Background: each ink cartridge in a disc printer is locked by its own lid, which the user opens by hand. Two per machine, 6,000 a year. Dimensions are from the axis of the lid's 3 mm hinge pin.

- Cartridge: top 6 mm below the axis, front face 50.3 mm ahead of it. The lid keeps it back against its contacts and down on its seat.
- A foam pad, 24 x 8 x 3 mm, is glued under the lid 37.5 mm ahead and squeezed by 0.9 mm.
- The bay is 32.8 mm wide at the hinge. The neighbouring lid sits at 35.6 mm pitch.
- The lid locks under the carriage's front ledges: edge 51.1 mm ahead, underside 40.9 mm below the axis.
- A torsion spring on the pin, 12.3 to 15.7 mm to one side of the middle, lifts the lid with up to 16 N mm.
- No tools and no loose pieces.

A snap catch needs no extra piece, so the front apron is the spring. I choose PC because it bends repeatedly without cracking. The catch reaches 1.6 mm under the ledge. The apron is 2 mm thick and flexes over about 26 mm, so the strain is 1.5 x 2 x 1.6 / 26² = 0.7 %.

The profile is nearly constant across the width. The mould therefore opens along the hinge pin and parts in the middle, and the catch needs no slide. The hub stands 0.1 mm from one wall of the bay and ends 12.1 mm to the other side of the middle, which leaves room for the torsion spring. The apron is 32 mm wide, the width of the roof, which leaves 3.6 mm to the next lid. It needs most of that: a lid can slide 0.9 mm toward its spring and 0.1 mm the other way, and its bore, which widens from 3.1 mm in the middle to 3.4 mm at the end, lets each apron's lower edge, 69 mm from the pin's axis, sway 0.9 mm. Two lids can thus close up by 2.8 mm, and 0.8 mm remains. An apron of 35.2 mm would leave only 0.4 mm to the next lid, and could catch on the other apron as it shuts.

A step behind the apron touches the cartridge's front face. A flat under the roof lies 2.1 mm above the cartridge for the squeezed pad.

The model, in CadQuery:

```python
"""Cartridge lid. It swings on its pin, holds the cartridge against its contacts and presses it down through a foam pad; its apron snaps under the carriage's ledges.

The axes are the machine's: the hinge pin's axis lies at y = 111.5 and z = 189, the lid's middle at x = 0, and the front is toward -y."""

import math
import cadquery as cq

LEAST_DRAFT = 0.52
CARTRIDGE_Y = 60.4
CARTRIDGE_Z = 150
CARTRIDGE_TOP = 183
CLIP_PIN = (111.5, 189)
PIN_SEAT = 3.1
PAD_Y, PAD_SIZE, PAD_SQUEEZE = 74, (24, 8, 3), 0.9
LID_COIL_X = 12.6


def prism(x, corners, depth, taper=LEAST_DRAFT):
    """A prism from x to the right through counterclockwise corners (y, z); it narrows by taper degrees as it goes."""
    inset = depth * math.tan(math.radians(taper))
    tip = []
    for (a0, b0), (a, b), (a1, b1) in zip(corners[-1:] + corners[:-1], corners, corners[1:] + corners[:1]):
        before, after = math.atan2(b - b0, a - a0), math.atan2(b1 - b, a1 - a)
        shift = inset / (1 + math.cos(after - before))
        tip.append((a - shift * (math.sin(before) + math.sin(after)), b + shift * (math.cos(before) + math.cos(after))))
    near = [cq.Vector(x, a, b) for a, b in corners]
    far = [cq.Vector(x + depth, a, b) for a, b in tip]
    walls = zip(near, near[1:] + near[:1], far[1:] + far[:1], far)
    faces = [cq.Face.makeFromWires(cq.Wire.makePolygon(list(loop), close=True)) for loop in (near, far, *walls)]
    return cq.Workplane(obj=cq.Solid.makeSolid(cq.Shell.makeShell(faces)))


def peg(centre, radius, depth, taper=LEAST_DRAFT):
    """A round boss from the lid's middle to the right, narrowing by taper degrees."""
    tip = radius - depth * math.tan(math.radians(taper))
    return cq.Workplane(obj=cq.Solid.makeCone(tip, radius, depth, cq.Vector(depth, *centre), cq.Vector(-1, 0, 0)))


def bow(start, via, end, depth, taper=LEAST_DRAFT):
    """The whole round body whose rim passes through three points (y, z)."""
    arc = cq.Edge.makeThreePointArc(*(cq.Vector(0, *p) for p in (start, via, end)))
    centre = arc.arcCenter()
    return peg((centre.y, centre.z), arc.radius(), depth, taper)


(py, pz), y, low, top, hub = CLIP_PIN, CARTRIDGE_Y, CARTRIDGE_Z - 1.8, CARTRIDGE_TOP, 16.3
pad = top + PAD_SIZE[2] - PAD_SQUEEZE
apron = [(y - 2, low - 3), (y + 0.1, low - 3), (y + 1.6, low - 0.7), (y + 1.6, low), (y, low), (y, top + 2.9), (y - 2, top + 2.4), (y - 2, 179), (y - 3.4, 177.5), (y - 3.4, 176), (y - 2, 176)]

# the roof: a bowed slab, the pad's seat with the front rib, and the lip at the hinge
slab = [(y - 1, top + 1.6), (PAD_Y + 5, 185.8), (py, pz - 2), (py, pz + 4), (y - 1, pz + 4)]
seat = [(y - 1, top - 8), (y + 0.8, top - 6), (y + 0.8, top + 0.8), (PAD_Y - PAD_SIZE[1] / 2, pad), (PAD_Y + PAD_SIZE[1] / 2, pad), (PAD_Y + 8, 187.3), (PAD_Y + 8, 188.5), (y - 1, top + 2.2)]
lip = [(py - 8, pz - 0.5), (py, pz - 2.5), (py, pz + 1), (py - 8, pz + 1)]
roof = (
    prism(0, slab, 16)
    .intersect(bow((py, pz + 3), (85, 190.5), (y - 1, top + 2.6), 16))
    .cut(bow((PAD_Y + 6, 186.2), (92, 187.4), (py - 6, pz - 1), 16, -LEAST_DRAFT))
    .union(prism(0, seat, 16))
    .union(prism(0, lip, 16))
)

half = (
    prism(0, apron, 16)  # no wider than the roof, to clear the next lid when both sway
    .union(roof)
    .union(peg(CLIP_PIN, 6.6 / 2, hub))
    .cut(peg(CLIP_PIN, PIN_SEAT / 2, hub, -LEAST_DRAFT))
)
lid = half.union(half.mirror("YZ"))

coil = [(py - 11.5, top), (py + 5, top), (py + 5, pz + 5), (py - 11.5, pz + 5)]
lid = lid.cut(prism(LID_COIL_X - 0.5, coil, 5, -LEAST_DRAFT))  # room for its spring

result = lid
```
